Please design the skin-side lining of a forearm cuff on a body-powered hand. It is worn all day, outdoors and wet, and must come out for washing without tools.

Datum: wrist axis, x toward the fingers. The cuff wall is 2.2 mm thick. At x = -74 its inside measures 70.6 by 48.1 mm, and it grows 1 % every 4 mm toward the elbow. It is open underneath over 109 degrees, and its edges must not touch skin.

The cuff offers 4.2 mm holes. Angles run from the thumb side over the back of the arm:
- Top, about z = 7: x = -91 at 67 and 113 degrees; x = -79 at 37 and 143; x = -53 at 22 and 143.
- Wings, about z = 8.75, counterbored 5.8 mm wide and 1 mm deep because a strap slides over or close beside them: x = -55 at 192 and 358; x = -57 and -82 at 225; x = -81 at 358.

Six 3 mm vents stand at x = -87 and -79, y = -8, 0 and 8. Bare arm: 67 by 45 mm at x = -74.

Silicone suits skin, water and washing. Since each cuff is made to a scan, I press the liner in a mould printed from that scan, over a core from which it is peeled after curing.

It is 1.4 mm thick and lies 0.1 mm off the cuff, which leaves room for the arm. It stands 2 mm past the cuff's front and rear edges, so the nylon is padded there. At the wing tips it stands out only 0.8 mm, since anything more narrows the way in for the arm.

Eleven moulded studs hold it. Each has a 4 mm shank and a 5.4 mm head that squeezes through the 4.2 mm hole. The six on top have a tapered head that stands out 1.4 mm. The five in the wings end 0.1 mm below the cuff's outer face, so the strap can't catch on them. Vents match the cuff's.

CAD program (build123d, mm):

```python
"""Cuff liner."""

import functools
import math
from build123d import *

LINER_T = 1.4
LINER_GAP = 0.1
STUD_D, STUD_HEAD_D, STUD_HEAD_H = 4, 5.4, 1.4
CUFF_VENTS = (-83, 0, 20)
VENT_PITCH = 8
VENT_GRID = (2, 3)
VENT_D = 3
STRAP_X = -74
STRAP_SECTION, CUFF_APEX = (STRAP_X, -37.5, 37.5, -17.5, 35, 2.3), (326, 0, -5)  # the top and the thumb side follow the wearer's arm
CUFF_FRONT, CUFF_CONE = [(-28, -35, 35, -25, 31, 2.3), (-48, -36, 36, -21, 32, 2.3)], (-58, STRAP_X, -102)
CUFF_WALL, CUFF_LIP, CUFF_TIP_LIP = 2.2, 2, 0.8
CUFF_OPENING = (238, 347)  # degrees round the arm; the wing on the thumb side is short, so that the gap passes the forearm without spreading
CUFF_OUTLINE = [(-53, -30), (-47, 14), (-36, 42), (-98, 42), (-89, 14), (-89, -30)]
CUFF_CORNER_R = 20
CUFF_STUDS = [*(((-91, 0, 7), (0, y, 7)) for y in (-3, 3)), ((-53, 0, 7), (0, 5, 2)), ((-53, 0, 7), (0, -4, 3)), ((-79, 0, 7), (0, 4, 3)), ((-79, 0, 7), (0, -4, 3))]
WING_STUDS, STUD_SINK = [(-55, 192), (-57, 225), (-82, 225), (-55, 358), (-81, 358)], 1  # x, degrees round the arm; they hold the liner's tips, and are sunk flush for the strap


def polar(radius, angle):
    return radius * math.cos(math.radians(angle)), radius * math.sin(math.radians(angle))


def blend(rows, steps, count):
    """Rows at even steps, on smooth curves that pass through the given rows and don't overshoot them."""
    rates = [[(v - u) / h for u, v in zip(a, b)] for a, b, h in zip(rows, rows[1:], steps)]
    slopes = [rates[0], *([2 * p * q / (p + q) if p * q > 0 else 0 for p, q in zip(a, b)] for a, b in zip(rates, rates[1:])), rates[-1]]
    out = []
    for i in range(count):
        s, k = i * sum(steps) / (count - 1), 0
        while k < len(steps) - 1 and s > steps[k]:
            s, k = s - steps[k], k + 1
        t, h = s / steps[k], steps[k]
        out.append([(1 + 2 * t) * (1 - t) ** 2 * a + t * (1 - t) ** 2 * h * p + t * t * (3 - 2 * t) * b + t * t * (t - 1) * h * q
                    for a, b, p, q in zip(rows[k], rows[k + 1], slopes[k], slopes[k + 1])])
    return out


def even(rows, count):
    return blend(rows, [math.hypot(b[0] - a[0], max(abs(v - u) for u, v in zip(a[1:5], b[1:5]))) for a, b in zip(rows, rows[1:])], count)


def hoop(points):
    return Edge.make_spline(list(points), periodic=True, parameters=list(range(len(points) + 1)))


def on_oval(row, angle, out=0.0):
    """A point of the section (x, y0, y1, z0, z1, fullness); the angle runs from +Y over +Z."""
    x, y0, y1, z0, z1, full = row
    c, s = polar(1, angle)
    r = (abs(c) ** full + abs(s) ** full) ** (-1 / full)
    return Vector(x, (y0 + y1) / 2 + ((y1 - y0) / 2 + out) * r * c, (z0 + z1) / 2 + ((z1 - z0) / 2 + out) * r * s)


def body(rows, depth=0.0, count=14):
    """A smooth solid along X through the sections, or the room that lies depth under its skin."""
    rows, sections = even(rows, count), []
    for k, row in enumerate(rows):
        a, b = rows[max(k - 1, 0)], rows[min(k + 1, count - 1)]
        sunk = [row[i] + depth * math.hypot(1, (b[i] - a[i]) / (b[0] - a[0])) * (1 if i % 2 else -1) for i in range(1, 5)]
        sections.append(Wire([hoop([on_oval((row[0], *sunk, row[5]), 270 + 22.5 * i) for i in range(16)])]))
    return Solid.make_loft(sections)


def cone_scale(x):
    return (CUFF_APEX[0] - x) / (CUFF_APEX[0] - STRAP_X)


@functools.cache
def cuff_body(depth):
    _, y0, y1, z0, z1, full = STRAP_SECTION
    cone = [(x, y0 * cone_scale(x), y1 * cone_scale(x), *(CUFF_APEX[2] + (z - CUFF_APEX[2]) * cone_scale(x) for z in (z0, z1)), full) for x in CUFF_CONE]
    return body(CUFF_FRONT + cone, depth)


def skin_planes(solid, rays):
    """Planes that touch the solid where the rays leave it."""
    hits = [max(solid.find_intersection_points(Axis(start, way)), key=lambda hit: hit[0].dot(Vector(way))) for start, way in rays]
    return [Plane(point, z_dir=normal) for point, normal in hits]


def turned(outline):
    """A solid of revolution about Z from its outline (radius, z)."""
    with BuildPart() as part:
        with BuildSketch(Plane.XZ):
            Polygon(*outline, align=None)
        revolve(axis=Axis.Z)
    return part.part


def vents(start):
    """A grid of holes from a point inside the arm out through the nearer wall, top or bottom."""
    with BuildPart() as holes:
        with BuildSketch(Plane(start)):
            with GridLocations(VENT_PITCH, VENT_PITCH, *VENT_GRID):
                Circle(VENT_D / 2)
        extrude(amount=math.copysign(25, start[2]))
    return holes.part


def studs(outside, lining, rays, sunk=False):
    """Mushroom studs that rise from the lining and snap through the wall round it; a sunk one ends flush with the wall."""
    r, head = STUD_D / 2, STUD_HEAD_D / 2
    under, top = (0.1 - STUD_SINK, -0.1) if sunk else (0.1, STUD_HEAD_H)
    roots = [(plane, -lining.distance_to(plane.origin) - LINER_T / 2) for plane in skin_planes(outside, rays)]
    return [plane.location * turned([(0, root), (r, root), (r, under), (head, under), (head, under + 0.4), (r - 0.6, top), (0, top)]) for plane, root in roots]


def cuff_trim(margin):
    """The outline of the cuff, or of its liner, which stands out by margin: shaped from the side and open under the wrist."""
    centre, (first, last) = Vector(0, sum(STRAP_SECTION[3:5]) / 2), CUFF_OPENING
    with BuildPart() as trim:
        with BuildSketch(Plane.XZ) as side:
            Polygon(*CUFF_OUTLINE, align=None)
            fillet(side.vertices().group_by(Axis.Y)[1], CUFF_CORNER_R)
            if margin:
                offset(amount=margin, kind=Kind.INTERSECTION)
        extrude(amount=50, both=True)
        with BuildSketch(Plane.YZ):
            drop = centre + Vector(polar(min(margin, CUFF_TIP_LIP) / math.sin(math.radians(last - first) / 2), (first + last) / 2))
            Polygon(drop, *(drop + Vector(polar(80, angle)) for angle in (first, (first + last) / 2, last)), align=None)
            with Locations(centre):
                Circle(18)
        extrude(amount=-120, mode=Mode.SUBTRACT)
        fillet(trim.edges().filter_by(lambda e: e.geom_type == GeomType.LINE and abs((e % 0).Y) > 0.3 and abs((e % 0).Z) > 0.3 and e.center().Z < 0), 5 + margin)
    return trim.part


def wing_rays():
    return [((x, 0, sum(STRAP_SECTION[3:5]) / 2), (0, *polar(1, angle))) for x, angle in WING_STUDS]


def cuff_studs():
    outside, lining = cuff_body(0), cuff_body(CUFF_WALL + LINER_GAP)
    return studs(outside, lining, CUFF_STUDS) + studs(outside, lining, wing_rays(), sunk=True)


with BuildPart() as liner:
    add(cuff_body(CUFF_WALL + LINER_GAP))
    add(cuff_body(CUFF_WALL + LINER_GAP + LINER_T), mode=Mode.SUBTRACT)
    add(cuff_trim(CUFF_LIP), mode=Mode.INTERSECT)
    add(vents(CUFF_VENTS), mode=Mode.SUBTRACT)
    add(cuff_studs())

result = liner.part
```
